In a power tube, heat from the control grid travels up two copper rods and has to be radiated away above the cage, one of these parts to each rod. Heights are from the top face of the upper mica spacer, distances from the tube's axis.

- Rod: 1.0 mm across, centred at 3.2 mm, rising to 10.7 mm. The part goes against its outer side.
- Screen rod: 0.8 mm across, centred at 5.0 mm in the same line, rising to 1.5 mm. Keep 0.5 mm clear.
- A suppressor rod, 1.2 mm across, stands at 7.0 mm over the full height.
- Anode tabs, at 800 V, lie on the spacer up to 0.2 mm high, 6.4 to 8 mm out to each side, and reach 2 mm from the axis towards this part.
- Bulb bore 27.3 mm; a getter ring hangs at 17.6 mm.
- 400,000 pieces a year, for use in vacuum.

Radiation needs black area, not thickness, so the fin is 0.2 mm DC01 steel, blackened, 19 mm wide and 10 mm high. The inner face has the opposite fin in about a third of its view and the hot cage below it, so only the outer one is counted: at 250 °C and an emissivity of 0.8, its 1.9 cm² gives off about 0.65 W.

The sheet is bent to a shallow V, each wing swept back by 5 degrees. The ridge lies along the rod for the spot welds, and the fold stiffens the sheet along its height. Welded with its lower edge 1.2 mm above the spacer, the fin stays more than 2 mm from the anode tabs. The ridge clears the screen rod by 0.7 mm, and the wing tips stay about 3 mm from the glass.

Strip as wide as the fin goes through a progressive die, with one bend and no scrap at the sides.

CAD program (FreeCAD, mm):

```python
"""Fin. A shallow V; the ridge, at the origin, is welded to the rod."""

import math

import FreeCAD as App
import Part
from FreeCAD import Vector

SHEET = 0.2
FIN_W = 19
FIN_H = 10
FIN_SWEEP = 5
FIN_R = 0.5

sweep = math.radians(FIN_SWEEP)
wing = Vector(FIN_W / 2 * math.cos(sweep), FIN_W / 2 * math.sin(sweep) + SHEET / 2, 0)
across = Vector(-math.sin(sweep), math.cos(sweep), 0) * (SHEET / 2)
ridge = SHEET / 2 / math.cos(sweep)
lower = wing - across
upper = wing + across


def ridge_edges(shape, y):
    return [
        e
        for e in shape.Edges
        if all(abs(v.X) < 1e-4 and abs(v.Y - y) < 1e-4 for v in e.Vertexes)
    ]


outline = Part.makePolygon(
    [
        Vector(0, SHEET / 2 - ridge, 0),
        lower,
        upper,
        Vector(0, SHEET / 2 + ridge, 0),
        Vector(-upper.x, upper.y, 0),
        Vector(-lower.x, lower.y, 0),
        Vector(0, SHEET / 2 - ridge, 0),
    ]
)
fin = Part.Face(outline).extrude(Vector(0, 0, FIN_H))
fin = fin.makeFillet(FIN_R, ridge_edges(fin, SHEET / 2 + ridge))
fin = fin.makeFillet(FIN_R + SHEET, ridge_edges(fin, SHEET / 2 - ridge))

result = fin
Part.show(result)
```
